This part stops a door's latch bolt from being pushed back while the door is shut. Take the spindle's axis as origin, X toward the bolt, Y up, Z through the door. Two case plates, 1.2 mm thick with inner faces at Z = ±2.8 mm, have 2.5 mm pivot holes at X = 30.4, Y = -6.7 mm. The bolt's rear edge is at X = 46.4 mm, from Y = -4.5 mm up and from Z = 3 mm outward. A plunger's pad, at Z = -4.6 to -6.1 mm, holds the part down to Y = -6.1 mm near X = 44 mm until the door shuts, and then lets it rise 2.7 mm. A pull plate at Z = 1.5 to 2.7 mm runs past the pivot and over the part's front end, and slides toward the spindle when a knob is turned. A ramp on its lower edge, from X = 45.9, Y = -3.4 mm to X = 48.2, Y = -6.1 mm, must then press the risen part down before the bolt reaches it. The plunger's spring, 2.6 mm inside, lies along X at Y = 0, Z = -1.1 mm; its rear end, near X = 28.5 mm, is free to push this part with up to 2.5 N. The bolt may be pushed with 200 N. 300,000 a year.

The plunger's spring already has a free rear end, so the dog uses it and needs none of its own. A leg bent up at X = 27.3 to 28.5 mm takes the spring on a small half-sheared peg, 6.7 mm above the pivot. The push there swings the nose up.

The nose is a cross bar ending at X = 45.7 mm. One end lies under the plunger's pad, the other behind the bolt. Raised 2.7 mm, it overlaps the bolt's edge by 1.1 mm, about 0.9 mm behind it.

Two trunnions, 2 mm wide, are stamped in one with the plate and turn in the case's holes, which saves a pivot pin. The 200 N push acts about 4.7 mm off centre, so the nearer trunnion carries 238 N. At its root that gives 238 x 0.8/0.8 = 238 MPa, too much for soft DC01. The 1.2 mm sheet is therefore case-hardened all over, then zinc plated.

CAD program (OpenSCAD, mm):

```openscad
// Dog. The plunger's spring stands on its leg and swings its nose up behind the bolt

$fn = 96;
eps = 0.01;

PLAY = 0.1;
SHEET = 1.2;  // case halves, pull plate and dog
BEND = 0.6;
CASE_IN = 2.8;
HOOK_X = 27.3;
BOLT_FLAT = -4.5;
PAD_W = 1.5;
PIVOT = [30.4, -6.7];
TRUNNION_W = 2;
NOSE_X = 45.7;
NOSE_L = 2.2;
DOG_PEG = 1.7;
PEG_H = 0.7;
CASE_OUT = CASE_IN + SHEET;
SEAT_X = HOOK_X + SHEET;
PULL_Z = CASE_IN - PLAY - SHEET;
DOG_Y = PIVOT[1] + SHEET / 2;

function unit(v) = v / norm(v);

function arc(centre, radius, start, end) =
    let (steps = max(1, ceil($fn * abs(end - start) / 360)))
    [for (i = [0 : steps])
        let (angle = start + (end - start) * i / steps)
        centre + radius * [cos(angle), sin(angle)]];

// The points of one corner, an arc where it has a radius
function corner_points(before, corner, after) =
    let (point = [corner[0], corner[1]])
    len(corner) == 2 ? [point] :
    let (
        u = unit([before[0], before[1]] - point),
        v = unit([after[0], after[1]] - point),
        bisector = unit(u + v),
        half_angle = acos(u * v) / 2,
        centre = point + bisector * corner[2] / sin(half_angle),
        middle = atan2(-bisector[1], -bisector[0]),
        turn = -sign(cross(u, v)) * (90 - half_angle)
    )
    arc(centre, corner[2], middle - turn, middle + turn);

// A plate through corners [x, z], or [x, z, radius] where it is rounded.
module outline(corners) {
    n = len(corners);
    translate([0, DOG_Y, 0])
        rotate([90, 0, 0])
            linear_extrude(SHEET)
                polygon([
                    for (i = [0 : n - 1])
                        each corner_points(corners[(i + n - 1) % n], corners[i], corners[(i + 1) % n])
                ]);
}

// A peg pushed out of the spring seat, which leaves a pit behind it.
module half_shear(y, z, diameter) {
    module peg()
        translate([HOOK_X - eps, y, z])
            rotate([0, 90, 0])
                cylinder(d = diameter, h = PEG_H + eps);

    difference() {
        children();
        peg();
    }
    translate([SHEET, 0, 0]) peg();
}

DOG_LEG = [2 * PLAY - CASE_IN, PULL_Z - 4 * PLAY];

leg = DOG_LEG;
half = CASE_IN - 2 * PLAY;
root = SEAT_X + BEND;
finger = BOLT_FLAT - PAD_W;
front = PIVOT[0] + TRUNNION_W / 2;
back = PIVOT[0] - TRUNNION_W / 2;

module plate()
    outline([
        [root, leg[0]], [back, -half], [back, -CASE_OUT], [front, -CASE_OUT], [front, -half],
        [NOSE_X - NOSE_L, -half, 0.6], [NOSE_X - NOSE_L, finger, 0.6],
        [NOSE_X, finger, 0.6], [NOSE_X, 6.5, 0.6], [NOSE_X - 4, 6.5, 1], [NOSE_X - 10, half, 2],
        [front, half], [front, CASE_OUT], [back, CASE_OUT],
        [back, leg[1]], [root, leg[1]],
    ]);

// The spring seat and its right-angle bend into the plate
bend_y = DOG_Y + BEND;

module seat()
    translate([0, 0, leg[0]])
        linear_extrude(leg[1] - leg[0])
            polygon([
                [SEAT_X, 2],
                [HOOK_X, 2],
                each arc([root, bend_y], BEND + SHEET, 180, 270),
                [root + eps, DOG_Y - SHEET],
                [root + eps, DOG_Y],
                each arc([root, bend_y], BEND, 270, 180),
            ]);

half_shear(0, (leg[0] + leg[1]) / 2, DOG_PEG)
    union() {
        plate();
        seat();
    }
```
